A folding drone arm turns on a 6 mm ground steel pin. The cast aluminium tongue around it is 20 mm high, with an 8 mm bore and 12 mm bosses at both ends. Please design the bearing that goes into each end of that bore.

It carries sideways load and also keeps the tongue off the lugs above and below. Those lugs stand 11 mm below and 11.7 mm above the tongue's middle; a wave washer takes the upper 0.7 mm.

The pin's load is 2.7 kN, shared by two bearings, while the arm is locked. The arm turns by hand through 114° a few times a day, free of that load; its own weight and the rotor's then press each bearing sideways with about 0.4 kN. It gets wet and dusty and nobody oils it on time. Twelve per craft make 18,000 a year.

High load, slow turning and poor lubrication call for a plain bearing. Phosphor bronze runs on a steel pin with little grease and doesn't rust. The pressure is 1,350 N / (6 × 9 mm) = 25 MPa while the arm is locked and still, and 400 N / (6 × 9 mm) = 7 MPa while it turns, both modest for bronze.

A 1 mm flange takes the thrust and fills the room between tongue and lug exactly, leaving the upper 0.7 mm to the washer. At 11 mm across, it stays on the 12 mm boss.

The body is 8 mm long, so two of them leave 4 mm free in the middle of the bore and can't meet. It measures 8.04 mm outside for a press fit, with a small lead at its end to start it straight. The bore is 6.03 mm.

It is turned from bar. Outside and bore are cut in one chucking, so they run true to each other; the thrust face follows.

The part in build123d (millimetres):

```python
"""Hinge bush. z = 0 is the boss's end face, 10 mm from the tongue's middle; the flange lies above it, the body below, in the bore."""

from build123d import *

PIN_D = 6
BUSH_D, BUSH_L, BUSH_FLANGE = 8, 8, (11, 1)
BUSH_SEAT, BUSH_BORE = BUSH_D + 0.04, PIN_D + 0.03


def lathe(points, axis=Axis.Z):
    """A body of revolution: points are (radius, z) about Z, or (x, radius) about X."""
    with BuildPart() as body:
        with BuildSketch(Plane.XZ):
            Polygon(*points, align=None)
        revolve(axis=axis)
    return body.part


bore, r, (flange, t) = BUSH_BORE / 2, BUSH_SEAT / 2, BUSH_FLANGE

result = lathe([(bore, t), (bore, -BUSH_L), (r - 0.3, -BUSH_L), (r, 0.8 - BUSH_L), (r, 0), (flange / 2, 0), (flange / 2, t)])
```
